One small pin should do two jobs on our cart, three pieces in each, so 30,000 a year.

**Door, one piece.** It stands up through a 6.2 mm hole in a 2 mm steel lug and turns in a nylon bush of 6.3 mm bore. The bush reaches from 1.3 to 6.8 mm above the lug. Whatever is under the lug sits in an 11 mm hole in the door's sheet. The pin has to find the bush blind, with the door slightly tilted.

**Folding shelf, two pieces.** It is fixed on a flat steel plate and hooks into a 6.8 mm slot in a 2 mm web, whose near face is 3 mm from the plate. The load there is 350 N across the pin. The pin slides in the slot each time the shelf is folded, outdoors, so paint won't last on it.

Paint would wear off in the slot, so the pin is bare stainless 304. At 30,000 a year it is cold headed from wire in one blow and then tumbled.

The shank is 6 mm, which suits both the bush and the slot. It is 10 mm long: 2 in the lug and 8 above it, so it passes right through the bush with 1.2 to spare.

The head is 10 mm across and 2 thick. It fits the 11 mm hole in the door and gives a weld a rim to run round on the shelf's plate. Its thickness also leaves 1 mm of side play before the slotted web. The load then acts 2 mm from the head: 350 x 2 / 21 = 33 MPa.

A lead of 0.4 x 0.6 mm at the tip helps it find the bush.

The part in FreeCAD (millimetres):

```python
"""Pivot pin."""

import FreeCAD as App
import Part
from FreeCAD import Vector

PIN_D, PIN_L, PIN_HEAD_D, PIN_HEAD = 6, 12, 10, 2
PIN_PROFILE = [(0, 0), (PIN_HEAD_D / 2, 0), (PIN_HEAD_D / 2, PIN_HEAD), (PIN_D / 2, PIN_HEAD),
               (PIN_D / 2, PIN_L - 0.6), (PIN_D / 2 - 0.4, PIN_L), (0, PIN_L)]


def turned(points):
    """A profile of (radius, z) revolved about z."""
    outline = [Vector(r, 0, z) for r, z in points]
    face = Part.Face(Part.makePolygon(outline + outline[:1]))
    return face.revolve(Vector(0, 0, 0), Vector(0, 0, 1), 360)


pin = turned(PIN_PROFILE)

result = pin
Part.show(result)
```
